The output shaft of a small gear motor needs a front bearing that also centres the motor in its bracket, by a boss 3.9 mm across and 0.6 mm high on the mounting face. The bearing sits in a 3.40 mm hole through a 0.8 mm brass plate; the shaft's journal is 2.485 mm, a 3 mm shoulder runs 0.625 mm in front of the mounting face, and a gear's face runs 1.025 mm behind it. It turns at 220 rpm in grease under 30 N across for long periods, 150 N across for moments and a brief 50 N push from the shoulder, and 1,000,000 are made a year.

The plate alone would give only 0.8 mm of bearing. A flanged bush doubles that to 1.6 mm, and its flange serves as the locating boss. In phosphor bronze, 30 N over about 2.485 x 1.5 mm is 8 MPa, and 150 N is 40 MPa.

The boss's front takes the push. Between its 0.1 mm bore chamfer and the edge of the shoulder there is 1.34 mm² of contact, so 50 N gives 37 MPa. The chamfer also clears the fillet at the journal's root.

The body is 3.42 mm, a 0.02 mm press. A press only 0.8 mm long could creep under side loads, so the rear edge is rolled out to a 3.8 mm rim, 0.2 mm thick. That rim is also the face for the gear behind. Turning cuts bore, seat and boss in one chucking, which keeps them concentric.

The part in build123d (millimetres):

```python
"""Output bush. From its rear thrust face. It is pressed in up to its boss; its rim is then rolled over on a mandrel, which sizes the bore."""

from build123d import *

GRIP = 0.02  # on the shaft of a press fit
LEAD_IN = 0.1
PLATE_T = 0.8
BOSS_D = 3.9
BOSS_H = 0.6
OUTPUT_BORE, BUSH_SEAT_D, BUSH_RIM_D, BUSH_RIM_T = 2.5, 3.4, 3.8, 0.2  # the rim is rolled over behind the plate


def turned(profile):
    """A solid of revolution about Z from (diameter, z) corners."""
    with BuildPart() as body:
        with BuildSketch(Plane.XZ):
            Polygon([(d / 2, z) for d, z in profile], align=None)
        revolve(axis=Axis.Z)
    return body.part


staked = True

body, boss_z = BUSH_SEAT_D + GRIP, BUSH_RIM_T + PLATE_T
top, taper = boss_z + BOSS_H, BUSH_SEAT_D - 2 * LEAD_IN
proud = BUSH_RIM_T * (BUSH_RIM_D**2 - OUTPUT_BORE**2) / (((body + taper) / 2) ** 2 - OUTPUT_BORE**2)
rim = [(OUTPUT_BORE, 0), (BUSH_RIM_D, 0), (BUSH_RIM_D, BUSH_RIM_T)] if staked else [(OUTPUT_BORE, BUSH_RIM_T - proud), (taper, BUSH_RIM_T - proud)]
with BuildPart() as bush:
    add(turned([*rim, (body, BUSH_RIM_T), (body, boss_z), (BOSS_D, boss_z), (BOSS_D, top), (OUTPUT_BORE, top)]))
    chamfer(bush.faces().sort_by(Axis.Z)[-1].edges(), LEAD_IN)

result = bush.part
```
